On top of a robot's turret the cables come up out of an 80 mm round opening. They twist below that point and must lie still above it, so a P-clip has to grip their 42 mm sleeve right on the opening's axis. Design what carries the clip.

Datum: the opening's axis and the flat seat round it.
- Two M6 threads in the seat, 41.6 mm behind the axis and 40 mm to each side.
- The clip lies against an upright face 22.6 mm behind the axis. Its M6 screw is 31 mm to one side of the axis and 26 mm above the seat, with a nut behind.
- The cables need the opening in front of that face.

Allow 100 N along the sleeve, up or down. The turret turns with the robot, among oil mist and dust. One per robot, 800 a year.

The clip's face stands over the opening, while both threads lie behind it, so the part has to bridge the hole's edge. An angle 100 mm wide does this: its foot rests on the seat at both ends, and its upright stiffens the span between the screws.

It is 3 mm S235, laser-cut with one bend. The foot runs 28 mm to the clip's face and leaves the front of the opening free. The clip's hole is 31 mm off centre, which brings the sleeve back onto the axis.

The upright is 38 mm high, 12 mm past the clip's screw, and the nut clears the foot. A pull of 100 N acts 41.6 mm from the screws. Across the foot at its two holes that gives 4.2 Nm / 130 mm³ = 32 MPa. The ends near the screws take more than this average, but S235 yields only at 235 MPa.

The model, in FreeCAD:

```python
"""Clip bracket. The origin is on the seat, at the middle of the foot's rear edge, 50.6 mm behind the opening's axis; x runs forward, z up."""

import math
import FreeCAD as App
import Part
from FreeCAD import Vector

BRACKET_T = 3
CLIP_REACH = 31
legs = (22, 32)  # flat lengths: foot, upright
width = 100
bolts = (9, 80)  # x, spacing in y
eye = (-CLIP_REACH, 26)  # y, z
M6_CLEARANCE = 6.6


def folded(legs, t, y):
    """The section of a strip bent square, inner radius t, drawn in (x, z) at that y."""
    foot, upright = legs
    top = 2 * t + upright
    c = math.sqrt(0.5)

    def p(x, z):
        return Vector(x, y, z)

    def bend(r):
        return Part.Arc(p(foot, 2 * t - r), p(foot + r * c, 2 * t - r * c), p(foot + r, 2 * t)).toShape()

    def line(a, b):
        return Part.LineSegment(a, b).toShape()

    return Part.Face(Part.Wire([
        line(p(0, 0), p(foot, 0)),
        bend(2 * t),
        line(p(foot + 2 * t, 2 * t), p(foot + 2 * t, top)),
        line(p(foot + 2 * t, top), p(foot + t, top)),
        line(p(foot + t, top), p(foot + t, 2 * t)),
        bend(t),
        line(p(foot, t), p(0, t)),
        line(p(0, t), p(0, 0)),
    ]))


bracket = folded(legs, BRACKET_T, -width / 2).extrude(Vector(0, width, 0))
for side in (1, -1):
    bracket = bracket.cut(Part.makeCylinder(M6_CLEARANCE / 2, BRACKET_T + 2, Vector(bolts[0], side * bolts[1] / 2, -1)))
bracket = bracket.cut(Part.makeCylinder(M6_CLEARANCE / 2, 3 * BRACKET_T, Vector(legs[0], eye[0], eye[1]), Vector(1, 0, 0)))

result = bracket
Part.show(result)
```
